Two wheel arms, one on each side of a small field robot, swing about a common axis across its body. Design the shaft that they swing on.

Measured from the robot's middle, a steel collar with a 20 mm bore lies on each side between 109.5 and 138.3 mm. An M5 set screw in each collar, 130 mm from the middle, keeps the shaft from sliding and turning. Outside each collar comes the arm, with plain plastic bushes of 20 mm bore; arm and bush flanges together are 45 mm long. Each arm needs about 0.3 mm of end play and must come off outward with hand tools.

In a hard turn each arm bends the shaft with 47 N m at the collar's outer face, and knocks double that. The arms swing through about 20 degrees, in mud and wash water. We need 200 a year.

The bushes run directly on the shaft in wet dirt, so I take stainless steel 303, which turns well and needs no coating that could wear off. It is turned to 19.96 mm over its whole length, which slides through both collars and all the bushes.

At the collar the bending stress is 47,000 N mm / 781 mm³ = 60 MPa, and 120 MPa in a knock, which this steel stands.

One shaft goes right across. Two stubs would leave each wheel's moment to its own side of the body; here the bar also takes it to the collar on the far side.

The length follows from the stack: 138.3 + 45 + 0.3 = 183.6 mm to each side, 367.2 mm in all. An end washer can then clamp hard on the shaft's face while the arm stays free. An M8 thread, 18 mm deep, in each end takes the washer's screw. The threads end well outside the collars, so the most stressed section is solid.

CAD program (build123d, mm):

```python
"""Pivot shaft."""

import math
from build123d import *

AXLE = ((-11, (19.98, 0), (52, 4), (79.9, 20), (79.98, 31), (83, 41), (99.5, 48)), (11, (75, 48)))
DRUM = ((8, (118, 108)), (8, (100, 18.3), (95, 21), (99.98, 31), (102, 108)))
SEAL_LEAD_INS = {AXLE[0][3]: (2.2, 5), DRUM[1][1]: (0.4, 1)}
SHAFT_HALF, SHAFT_TAP = 183.6, 18
SHAFT = ((-SHAFT_HALF, (19.96, SHAFT_HALF)), None)


def disc(d, z0, z1, at=((0, 0),), mode=Mode.ADD, on=Plane.XY):
    with BuildSketch(on.offset(z0)) as plan:
        with Locations(*at):
            Circle(d / 2)
    extrude(plan.sketch, z1 - z0, dir=on.z_dir, mode=mode)


def holes(d, z0, z1, at=((0, 0),), on=Plane.XY):
    disc(d, z0, z1, at, Mode.SUBTRACT, on)


PITCH = {2: 0.4, 2.5: 0.45, 3: 0.5, 4: 0.7, 5: 0.8, 6: 1, 8: 1.25}


def tapped(m, z0, z1, at=((0, 0),)):
    """Blind threads from z0 to z1, drilled three pitches deeper."""
    holes(m, z0, z1, at)
    holes(round(m - PITCH[m] + 0.01, 1), z0, z1 + math.copysign(3 * PITCH[m], z1 - z0), at)


def stepped(steps, bore=False, blind=False):
    """Radius and z along a turned face, with a lead-in chamfer on every edge that stands out."""
    z, *rest = steps
    way, line = -1 if bore else 1, []
    for k, (d, end) in enumerate(rest):
        before = way * (d - rest[k - 1][0]) / 2 if k else 9
        after = way * (d - rest[k + 1][0]) / 2 if k + 1 < len(rest) else -1 if blind else 9
        a, b = (0.5 if drop >= 3 else min(max(drop, 0), 0.3) for drop in (before, after))
        a, length = SEAL_LEAD_INS.get((d, end), (a, max(a, 0.3)))
        line += [(d / 2 - way * a, z), (d / 2, z + length)] if a else [(d / 2, z)]
        line += [(d / 2, end - max(b, 0.3)), (d / 2 - way * b, end)] if b else [(d / 2, end)]
        z = end
    return list(dict.fromkeys((round(r, 4), round(z, 4)) for r, z in line))


def revolved(corners, mode=Mode.ADD):
    with BuildSketch(Plane.XZ) as section:
        Polygon(*corners, align=None)
    revolve(section.sketch.faces(), Axis.Z, mode=mode)


def turned(outside, bore):
    line = stepped(outside)
    blind = not bore or bore[-1][1] < outside[-1][1]
    inner = stepped(bore, True, blind) if bore else [(0, outside[0])]
    if blind:
        inner += [(0, bore[-1][1])] * bool(bore) + [(0, outside[-1][1])] if bore else [(0, outside[-1][1])]
    revolved(line + inner[::-1])


with BuildPart() as shaft:
    turned(*SHAFT)
    for s in (-1, 1):
        tapped(8, s * SHAFT_HALF, s * (SHAFT_HALF - SHAFT_TAP))

result = shaft.part
```
